Switchgear weighing about 8 kg needs an upright panel inside a dry machine cabinet. Positions are in mm from the panel's middle, seen from the gear side, y up.

- It stands between floor and deck, 596.5 apart in a welded frame. Both offer M6 fixings at x ±200, 20 behind the gear's seat.
- All gear is held by M4 screws from the front:
  - device rail: (−252, −150), (206, −150)
  - terminal rail: (−50, 45), (250, 45)
  - two wiring ducts: x ±250, y −40 and −260
  - upright duct: x 240, y −71 and −229
  - three drives: x −238, −172 and −105, y 5 and 165
- Cables come through from behind at x −228, 10 and 174, y 235, in bushes for 45 mm holes.
- The gear runs on 230 V, so the panel needs an earth connection of its own.
- One per machine, 40 a year.

The panel is fixed only at top and bottom, so those two edges are folded back into 32 mm flanges. They stiffen the sheet, take the M6 screws to deck and floor, and leave the gear side flat. The side edges stay plain.

It is 594.9 mm high in a space of 596.5. The 1.6 mm left over takes one washer under each foot, and the fitter can add or change washers to suit the welded frame.

The thickness comes from the threads. All 16 gear screws go into M4 holes tapped in the sheet, so nobody has to hold nuts behind it. At 2.5 mm an M4 thread has 2.5 / 0.7 = 3.6 turns; 1.5 mm would leave two.

Galvanised steel needs no coating afterwards, so no thread has to be masked. The outline, the three 45 mm cable holes and the earth screw's hole are laser cut, the M4 holes drilled and tapped. At 40 a year this needs no special tooling.

The panel's fixing screws alone are no sure earth. So it has a 6.6 mm hole at (92, 235), between two cable holes, for an M6 screw with toothed washer and nut that takes a 4 mm² wire from the earth terminal.

CAD program (CadQuery, mm):

```python
"""Mounting plate. The gear stands on the underside, z = 0; y is down."""

import cadquery as cq

CLEARANCE = {3: 3.4, 4: 4.5, 5: 5.5, 6: 6.6, 8: 9, 10: 11, 12: 13.5}
SHEET = 1.5
WASHER_T = 1.6


def pair(size):
    return (-size / 2, size / 2)


DECK_Z = 775
SKIN_T, DECK_T = 2, 10
TUBE = 50
FRAME_LOW, FRAME_TOP = 115, DECK_Z - SKIN_T - DECK_T
FLOOR_Z = FRAME_LOW + TUBE
GEAR_L = 530
GEAR_T = 2.5
GEAR_FLANGE = 32
GEAR_H = FRAME_TOP - FLOOR_Z - SHEET - WASHER_T  # washers pack it to the welded frame
GEAR_SCREWS_X, GEAR_SCREW_IN = pair(400), 20
DEVICE_ROW, TERMINAL_ROW, DRIVE_ROW, DUCT_ROWS = -150, 45, 85, (-40, -260)
UPRIGHT_DUCT_X = 240
RAILS = {"Device rail": ((-23, DEVICE_ROW), 478), "Terminal rail": ((100, TERMINAL_ROW), 320)}  # place, length
DUCTS = {"Wiring duct": ([(0, y) for y in DUCT_ROWS], 520)}
UPRIGHT_DUCT_L = 178
DRIVES = {"Servo drive": [-105, -238], "Inverter": [-172]}
DRIVE_FIXINGS = [(x, DRIVE_ROW + dy) for places in DRIVES.values() for x in places for dy in pair(160)]
GEAR_BUSHES = [(x, 235) for x in (-228, 10, 174)]
BUSH_D = 45
EARTH_AT = (92, 235)  # M6 screw with toothed washer and nut


def channel(length, width, height, t):
    """A sheet with the two edges that run along x folded up, inside radius t."""
    w = width / 2
    return (
        cq.Workplane("YZ")
        .moveTo(-w, height)
        .lineTo(-w, 2 * t)
        .tangentArcPoint((-w + 2 * t, 0), relative=False)
        .lineTo(w - 2 * t, 0)
        .tangentArcPoint((w, 2 * t), relative=False)
        .lineTo(w, height)
        .lineTo(w - t, height)
        .lineTo(w - t, 2 * t)
        .tangentArcPoint((w - 2 * t, t), relative=False)
        .lineTo(-w + 2 * t, t)
        .tangentArcPoint((-w + t, 2 * t), relative=False)
        .lineTo(-w + t, height)
        .close()
        .extrude(length / 2, both=True)
    )


def end_screws(length):
    return pair(length - 20)


lengths = [*RAILS.values(), *((spot, length) for spots, length in DUCTS.values() for spot in spots)]
fixings = DRIVE_FIXINGS + [(x + dx, y) for (x, y), length in lengths for dx in end_screws(length)]
fixings += [(UPRIGHT_DUCT_X, DEVICE_ROW + dy) for dy in end_screws(UPRIGHT_DUCT_L)]

part = channel(GEAR_L, GEAR_H, GEAR_FLANGE, GEAR_T)
part = part.cut(
    cq.Workplane("XZ")
    .pushPoints([(x, GEAR_SCREW_IN) for x in GEAR_SCREWS_X])
    .circle(CLEARANCE[6] / 2)
    .extrude(GEAR_H, both=True)
)
for d, points in ((4, fixings), (BUSH_D, GEAR_BUSHES), (CLEARANCE[6], [EARTH_AT])):
    part = part.cut(
        cq.Workplane("XY")
        .pushPoints([(x, -y) for x, y in points])
        .circle(d / 2)
        .extrude(GEAR_T, both=True)
    )

result = part
```
